Floor and rear wall for an indoor rack battery module, 3,000 a year: it rests on the rack's rails, carries 35 kg of cells and takes a 920 N forward pull from either corner post. From mid-width, panel face and underside, the 2 mm front panel has M3 screws at x ±69, z 7.85; post feet, spot-welded to the floor, cover x 197–215, y 10–42; the cell cradle, whose side flanges are spot-welded to it too, covers x ±198, y 100–539, its lowest side screws (10 mm heads) at z 31.2; M4 studs for heat spreader and earth lead are at (±40, 74), (±120, 74) and (196, 58), a cable post at (176, 74). The cover's M3 screws enter the sides at z 10, y 49.75 to 495.25 in 148.5 steps, and the rear at x 0 and ±181, z 155; its inner faces are x ±215.25 and y 544, and cell gas must leave rearwards between z 135.4 and 144.

The floor must carry the cells, tie the posts to the cradle and leave the cradle's side screws within reach. I cut floor, flanges and rear wall from 1.2 mm DC01 by laser and bend them at a 1.2 mm inside radius. Posts and cradle are spot-welded on while the steel is bare. Then the whole is powder-coated, with a land round the earth stud masked, so that the earth lead meets bare metal.

The side flanges are 22 mm high. They stiffen the edges and take the cover's screws at z 10, yet the lowest cradle screw head starts at 31.2 − 5 = 26.2 mm, so it goes in above them. They begin at y 43, 1 mm behind the post feet. A 16 mm lip in front takes the panel's two screws.

The rear wall has nine slots of 32 × 4 mm. They span z 137.5 to 141.5, so gas passes over the cradle and under the cover's lip, away from the person in front.

The tray is 430.1 mm wide. That leaves 0.2 mm a side inside the cover for the paint.

The part in FreeCAD (millimetres):

```python
"""Tray."""

import math

import FreeCAD as App
import Part
from FreeCAD import Vector

WIDTH, HEIGHT, DEPTH = 432.5, 166, 545
COVER = 1
SKIN = 1.2
FRAME = 1.5
PLATE = 2
COAT_ROOM = 0.2  # between frame and cover
IN_X, IN_Y, IN_Z = WIDTH / 2 - COVER - COAT_ROOM, DEPTH - COVER, HEIGHT - COVER
MID_Z = (SKIN + IN_Z - FRAME) / 2
SEAM, LIP, FLANGE, POST_LIP, POST_DEPTH = 0.25, 16, 22, 35, 42  # flanges of the frame
POST_X = IN_X - POST_LIP
INNER_X = 69
EDGE_Z = 74.5
LIP_SCREWS = [(s * INNER_X, MID_Z - EDGE_Z) for s in (-1, 1)]
TOP_SCREWS = [(k * 181, 12) for k in (-1, 0, 1)]
SIDE_SCREWS = [(DEPTH / 2 + k * 148.5, 10) for k in (-1.5, -0.5, 0.5, 1.5)]
REAR_SCREWS = [(x, 155) for x, _ in TOP_SCREWS]
GAS_SLOT, GAS_SLOTS = (32, 4), [(k * 40, 139.5) for k in range(-4, 5)]  # vent gas leaves by the rear wall
CLINCH = {3: (4.2, 6.3, 1.5), 4: (5.4, 7.9, 2), 6: (8.7, 11, 4)}  # shank, body, height
BOND_FLOOR = (196, 58)
STACK_FRONT = 120
PRESS_PLATE = 20
BOW_ROOM = 3
SPREADER_Y = STACK_FRONT - PRESS_PLATE - BOW_ROOM
FLOOR_STUDS = [(k * 80, SPREADER_Y - 23) for k in (-1.5, -0.5, 0.5, 1.5)]
FLOOR_MOUNT = (176, 74)
SIDES = (-1, 1)


def section(normal, points, t, radius=None):
    """Sheet of thickness t along a centre line, bent at an inside radius of t unless one is given."""
    points, radius = [Vector(*p) for p in points], radius or t
    along = [(b - a).normalize() for a, b in zip(points, points[1:])]
    across = [normal.cross(a) for a in along]
    mitres = [(a + b) * (t / 2 / (1 + a.dot(b))) for a, b in zip(across[:1] + across, across + across[-1:])]
    outlines = []
    for s in SIDES:
        edges = []
        last = points[0] + mitres[0] * s
        for p, m, a, b in zip(points[1:], mitres[1:], along, along[1:]):
            corner = p + m * s
            inward = (b - a).normalize()
            r = radius if inward.dot(m) * s > 0 else radius + t
            half = a.getAngle(b) / 2
            start = corner - a * (r * math.tan(half))
            middle = corner + inward * (r / math.cos(half) - r)
            end = corner + b * (r * math.tan(half))
            edges += [Part.LineSegment(last, start).toShape(), Part.Arc(start, middle, end).toShape()]
            last = end
        edges.append(Part.LineSegment(last, points[-1] + mitres[-1] * s).toShape())
        outlines.append(edges)
    first_end, last_end = [
        Part.LineSegment(p - m, p + m).toShape() for p, m in ((points[0], mitres[0]), (points[-1], mitres[-1]))
    ]
    return Part.Face(Part.Wire(outlines[0] + [last_end] + outlines[1][::-1] + [first_end]))


def front(x, z, y=0):
    """A place whose z axis looks out of the front."""
    return App.Placement(Vector(x, y, z), App.Rotation(Vector(1, 0, 0), 90))


def back(x, z, y):
    return App.Placement(Vector(x, y, z), App.Rotation(Vector(1, 0, 0), -90))


def side(s, y, z, x):
    """A place at x on side s, looking outward."""
    return App.Placement(Vector(s * x, y, z), App.Rotation(Vector(0, 1, 0), s * 90))


def hole(place, radius):
    """Cutter through the skin, down from a place on its surface."""
    return Part.makeCylinder(radius, SKIN, Vector(0, 0, -SKIN)).transformed(place.toMatrix())


def slot(x, z, length, width):
    """Cutter for a round-ended slot through the rear wall."""
    r = width / 2
    dx = length / 2 - r
    a, b = Vector(x - dx, IN_Y, z - r), Vector(x + dx, IN_Y, z - r)
    c, d = Vector(x + dx, IN_Y, z + r), Vector(x - dx, IN_Y, z + r)
    wire = Part.Wire([
        Part.LineSegment(a, b).toShape(),
        Part.Arc(b, Vector(x + length / 2, IN_Y, z), c).toShape(),
        Part.LineSegment(c, d).toShape(),
        Part.Arc(d, Vector(x - length / 2, IN_Y, z), a).toShape(),
    ])
    return Part.Face(wire).extrude(Vector(0, -SKIN, 0))


x, floor, rear = IN_X - SKIN / 2, SKIN / 2, IN_Y - SKIN / 2
flat_x, lip_y = IN_X - 2 * SKIN, PLATE + SKIN / 2
lip_x = POST_X - 2
y = POST_DEPTH + 1

sides = section(Vector(0, -1, 0), [(-x, y, FLANGE), (-x, y, floor), (x, y, floor), (x, y, FLANGE)], SKIN)
sides = sides.extrude(Vector(0, IN_Y - POST_DEPTH - 5, 0))
base = section(Vector(1, 0, 0), [(-flat_x, PLATE + 2 * SKIN, floor), (-flat_x, rear, floor), (-flat_x, rear, FLANGE)], SKIN)
base = base.extrude(Vector(2 * flat_x, 0, 0))
lip = section(Vector(1, 0, 0), [(-lip_x, lip_y, LIP), (-lip_x, lip_y, floor), (-lip_x, FLANGE, floor)], SKIN)
lip = lip.extrude(Vector(2 * lip_x, 0, 0))
# rear wall
wall = Part.makeBox(2 * (IN_X - SEAM), SKIN, IN_Z - 2 * SKIN - 4, Vector(-(IN_X - SEAM), IN_Y - SKIN, 2 * SKIN + 2))
tray = sides.fuse(base).removeSplitter().fuse(lip).removeSplitter().fuse(wall).removeSplitter()

places = [front(x, z, PLATE) for x, z in LIP_SCREWS]
places += [back(x, z, IN_Y) for x, z in REAR_SCREWS]
places += [side(s, y, z, IN_X) for s in SIDES for y, z in SIDE_SCREWS]
places.append(App.Placement(Vector(*FLOOR_MOUNT, SKIN), App.Rotation()))
cutters = [hole(place, CLINCH[3][0] / 2) for place in places]
cutters += [hole(App.Placement(Vector(x, y, SKIN), App.Rotation()), 4 / 2) for x, y in (*FLOOR_STUDS, BOND_FLOOR)]
cutters += [slot(x, z, *GAS_SLOT) for x, z in GAS_SLOTS]

result = tray.cut(Part.makeCompound(cutters)).removeSplitter()
Part.show(result)
```
